In a pump's pressure limiter a coil spring pushes on a small spool, and this part passes the force, 0.42 to 0.87 kN, from one to the other without tipping the spool, although the spring's end is never quite square. From the plane of the spring's end: the spring is 17 mm outside and 10.2 mm inside; the spool's 4 mm stem comes from the other side and ends in a ball-shaped tip of 2 mm radius, 1 mm beyond the plane, inside the spring; and after 2 mm of travel toward the spring the part must land on a fixed ring, 19 mm inside and 21.8 mm outside. All this happens in an oil-filled bore of 22.5 mm that ends 7 mm from the plane on the spool's side; 3,000 a year.

I let the seat rock on the spool's tip, so that it follows the spring's end and only pushes the spool. A 4.5 mm hole clears the 4 mm stem and ends in a 118° cone, the shape a drill leaves. The tip bears in this cone 0.7 mm beyond the spring's plane, but the seat turns about the centre of the tip's ball, 1 mm on the spool's side of that plane. So the force does not square the seat: it tips it by up to 0.87 kN x 1 mm x sin 1° = 15 N mm for each degree off line. The spring's end, with its 6.5 working coils, resists tilting with about 75 N mm a degree, and that keeps the flange flat against it.

The flange is 20.5 mm across. That reaches past the ring's 19 mm opening, where it has to land, and leaves 1 mm all round in the bore. It is 4 mm thick, with a 2 mm chamfer at the bore's closed end. A 9.7 mm spigot, 4 mm long, centres the spring with 0.25 mm of room.

The tip rubs on a narrow circle under nearly 0.9 kN, so the seat is turned from 16MnCr5 bar and case-hardened.

CAD program (OpenSCAD, mm):

```openscad
// Cut-off seat.

$fn = 96;

M10_STUD = 9.5;  // ISO 6149
VALVE_Z = -175;
VALVE_H = 95;
STEM_D = 4;
SPOOL_L = 62;
CUTOFF_SEAT = 20.5;
SEAT_Z = 24.5;
SEAT_T = 4;
CUTOFF_SPRING = [3.4, 17];  // wire, outer diameter
SPOOL_TOP = VALVE_Z + VALVE_H - M10_STUD;

function spigot_r(spring) = spring[1] / 2 - spring[0] - 0.25;

PIVOT_D = STEM_D + 0.5;
PIVOT_ANGLE = 118;

// It ends in the cone that the spool's tip bears in.
module seat_profile(seat, spring) {
    r = seat / 2;
    spigot = spigot_r(spring);
    half = PIVOT_ANGLE / 2;
    apex = SPOOL_TOP - VALVE_Z - SPOOL_L + STEM_D / 2 * (1 - 1 / sin(half)) - SEAT_Z;
    polygon([
        [0, -4], [spigot - 0.5, -4], [spigot, -3.5], [spigot, 0],
        [r, 0], [r, SEAT_T - 2], [r - 2, SEAT_T],
        [PIVOT_D / 2, SEAT_T], [PIVOT_D / 2, apex + PIVOT_D / 2 / tan(half)], [0, apex]
    ]);
}

rotate_extrude()
    seat_profile(CUTOFF_SEAT, CUTOFF_SPRING);
```
